- Two mitred, anodised aluminium rails meet at each corner of a solar panel's frame. This part joins them at 90°, inside their hollow chambers, and carries the earth connection from one to the other.
- Datum: the corner where the chambers' outer walls meet.
- Each chamber is 10 mm wide and 22.67 mm high. A drain hole starts 60.6 mm along it and must stay open.
- The frame press can dent each chamber's inner wall: 1.1 mm deep at 29 mm from the datum, sloping out to nothing at 24.8 mm, over 8 mm of the height.
- Load: up to 0.7 kN along the chamber's height, passed from one rail to the other.
- It goes in by a straight push and must not work loose outdoors, at -40 to +85 °C.
- Two million a year.

The shape is the same all through its height, so at two million a year I extrude it in 6061-T6 and saw off slices 22.17 mm high, 0.5 mm under the chamber. It stays bare, because a coating would insulate the earth joint.

Each leg is 44 mm long and ends well before the drain. Six ribs ramp in and bite on the way out; at 10.08 mm over the crests they are only 0.08 mm tight. They locate the key, and the dents hold it: the third rib's steep face stands at 29 mm, right where the dent's steep face lands, and the next rib's ramp leaves room for the dent's slope.

The legs are hollow with 2 mm walls. Even if 0.7 kN acted at the full 44 mm, the 31 N·m on two walls 22.17 mm high gives about 95 MPa. A 1.5 mm slope on each tip guides it in.

The part in build123d (millimetres):

```python
"""Corner key."""

from build123d import *

DEPTH = 35
EDGE_R = 0.5
LIP_T = 2.2
SHELF_T = 1.8
FLANGE_T = 2.8
CHAMBER_W = 10
KEY_LEG, KEY_WALL, KEY_TIGHT, KEY_PLAY, KEY_LEAD = 44, 2, 0.08, 0.5, 1.5
KEY_RIBS, RIB_PITCH, RIB_H, RIB_LAND = 6, 5, 1.1, 0.8
GLASS_T, FILM_T, BACK_T = 3.2, 0.5, 0.33
SEAL_T = 0.5
GLASS_Z = LIP_T + SEAL_T
CELL_Z = GLASS_Z + GLASS_T + FILM_T
REAR_Z = CELL_Z + FILM_T + BACK_T
SHELF_Z = REAR_Z + SEAL_T
CHAMBER_Z = SHELF_Z + SHELF_T
KEY_H = DEPTH - FLANGE_T - CHAMBER_Z - KEY_PLAY


def key_section():
    """Two hollow legs; their ribs ramp in and bite on the way out."""
    crest = CHAMBER_W + KEY_TIGHT
    root = crest - RIB_H
    ribs = []
    for k in range(KEY_RIBS):
        x = KEY_LEG - (k + 1) * RIB_PITCH
        ribs += [(x + RIB_PITCH - RIB_LAND, root), (x + RIB_LAND, crest), (x, crest), (x, root)]
    with BuildSketch() as section:
        Polygon((EDGE_R, EDGE_R), (2 * EDGE_R, 0), (KEY_LEG - 2 * KEY_LEAD, 0), (KEY_LEG, KEY_LEAD), (KEY_LEG, root),
                *ribs, (root, root), align=None)
        with Locations((root, KEY_WALL)):
            RectangleRounded(KEY_LEG - root - 2 * KEY_LEAD, root - 2 * KEY_WALL, 1, align=Align.MIN, mode=Mode.SUBTRACT)
        mirror(about=Plane((0, 0, 0), z_dir=(1, -1, 0)))
        with Locations((root / 2, root / 2)):
            RectangleRounded(root - 2 * KEY_WALL, root - 2 * KEY_WALL, 1, mode=Mode.SUBTRACT)
    return section.sketch


with BuildPart() as part:
    extrude(key_section(), KEY_H, dir=(0, 0, 1))

result = part.part
```
